The wrist hangs from the forearm in a fork, and this shaft is its hinge. All positions run from the fork's far outer face, inward.

The far cheek is 27 mm thick with a 45 mm bore; its face is 73 mm across and has six M5 threads on a 56 mm circle. The forearm's tip carries a shaft seal for 45 mm from 30 to 37 mm, then two taper roller bearings with 35 mm bores, from 38 to 56 and from 68 to 86 mm, with a loose spacer between them. A cap in the other cheek has a 35 mm bore from 87 to 116 mm, and an M10 thread on the axis beyond it. A shim ring, 35 x 45 x 1 mm, fills the gap between the second bearing and the cap; its thickness is chosen to suit the fork's width.

The bearings' inner rings, spacer and cap must be clamped in one stack. The load across the shaft reaches 14 kN in an emergency stop. The shaft goes in from the far side. 200 a year.

Reading inward, the shaft follows its neighbours: 44.98 mm for the cheek and the seal, a shoulder at 38 mm for the first bearing, then 35.02 mm for both bearings, and 34.96 mm where it slides into the cap. It stops at 112 mm, 4 mm short of the bore's end, so the cap can close on the stack.

An 11 mm hole runs right through. An M10 bolt in it pulls the cap toward the shoulder and clamps inner rings and spacer, which keeps the bearings' setting independent of the fork's width.

With 7 kN on each bearing, 20 mm from the cheek, the 35 mm section sees 140 N m, or 34 MPa. Strength isn't the limit; I use quenched and tempered 42CrMo4 because it also takes induction hardening. Tempered, it has only about 30 HRC, and the seal's lip wants at least 45, so the 45 mm surface must be hardened to 50 HRC or more from 30 to 37 mm, then ground along with the bearings' seat. The 72 mm head is 9 mm thick and hides six M5 screws in counterbores.

The model, in FreeCAD:

```python
"""Pivot shaft. Z runs inward from the head's outer face; the fork's far outer face, from which the brief measures, is at z = 9."""

import math
import FreeCAD as App
import Part
from FreeCAD import Vector

W_FOREARM = 136  # middle plane of forearm, wrist and flange
PLAY, GRIP = 0.04, 0.01  # the 45 mm part is under its bore by PLAY / 2, the end in the cap by PLAY; the bearing journal is over by 2 * GRIP
EDGE = 0.5  # lead-in chamfer
CLEARANCE = {3: 3.4, 4: 4.5, 5: 5.5, 6: 6.6, 8: 9, 10: 11, 12: 13.5, 16: 17.5}
COUNTERBORE = {5: 10, 6: 11, 8: 15, 10: 18, 12: 20, 16: 26}


def polar(r, angle):
    return Vector(r * math.cos(math.radians(angle)), r * math.sin(math.radians(angle)), 0)


def ring(pcd, count, start=0):
    return [polar(pcd / 2, start + k * 360 / count) for k in range(count)]


def clear(spots, m, depth, sunk):
    """Cutters for counterbored clearance holes that go up from z = 0."""
    cutters = []
    for spot in spots:
        base = spot - Vector(0, 0, 1)
        cutters.append(Part.makeCylinder(CLEARANCE[m] / 2, depth + 2, base))
        cutters.append(Part.makeCylinder(COUNTERBORE[m] / 2, sunk + 1, base))
    return cutters


ORIGIN = [Vector(0, 0, 0)]
PIVOT_BEARING = (35, 62, 18)
PIVOT_SEAL = (45, 62, 7)
PIVOT_SPAN = 12
W_FORK = (W_FOREARM - 62, W_FOREARM + 75)
PIVOT_SCREWS = ring(56, 6, 30)
PIVOT_HEAD, PIVOT_HEADS = 9, (72, 96)
PIVOT_SHOULDER = PIVOT_HEAD + abs(W_FORK[0] - W_FOREARM) - PIVOT_SPAN / 2 - PIVOT_BEARING[2]
PIVOT_JOURNAL = PIVOT_SHOULDER + PIVOT_SPAN + 2 * PIVOT_BEARING[2] - 1
PIVOT_END = PIVOT_JOURNAL + 27
PIVOT_HOLES = clear(PIVOT_SCREWS, 5, PIVOT_HEAD, 5.5)
PIVOT_TIE_HOLE = clear(ORIGIN, 10, PIVOT_END, 11)  # a bolt through the shaft clamps cones, spacer and cap together

r_head = PIVOT_HEADS[0] / 2
r_seal = (PIVOT_SEAL[0] - PLAY / 2) / 2
r_journal = (PIVOT_BEARING[0] + 2 * GRIP) / 2
r_end = (PIVOT_BEARING[0] - PLAY) / 2

# (r, z) along the turned section, with every outer corner broken
section = [
    (0, 0),
    (r_head - EDGE, 0),
    (r_head, EDGE),
    (r_head, PIVOT_HEAD - EDGE),
    (r_head - EDGE, PIVOT_HEAD),
    (r_seal, PIVOT_HEAD),
    (r_seal, PIVOT_SHOULDER - EDGE),
    (r_seal - EDGE, PIVOT_SHOULDER),
    (r_journal, PIVOT_SHOULDER),
    (r_journal, PIVOT_JOURNAL),
    (r_end, PIVOT_JOURNAL),
    (r_end, PIVOT_END - EDGE),
    (r_end - EDGE, PIVOT_END),
    (0, PIVOT_END),
    (0, 0),
]
profile = Part.Face(Part.makePolygon([Vector(r, 0, z) for r, z in section]))
shaft = profile.revolve(Vector(0, 0, 0), Vector(0, 0, 1), 360)

result = shaft.cut(PIVOT_HOLES + PIVOT_TIE_HOLE)
Part.show(result)
```
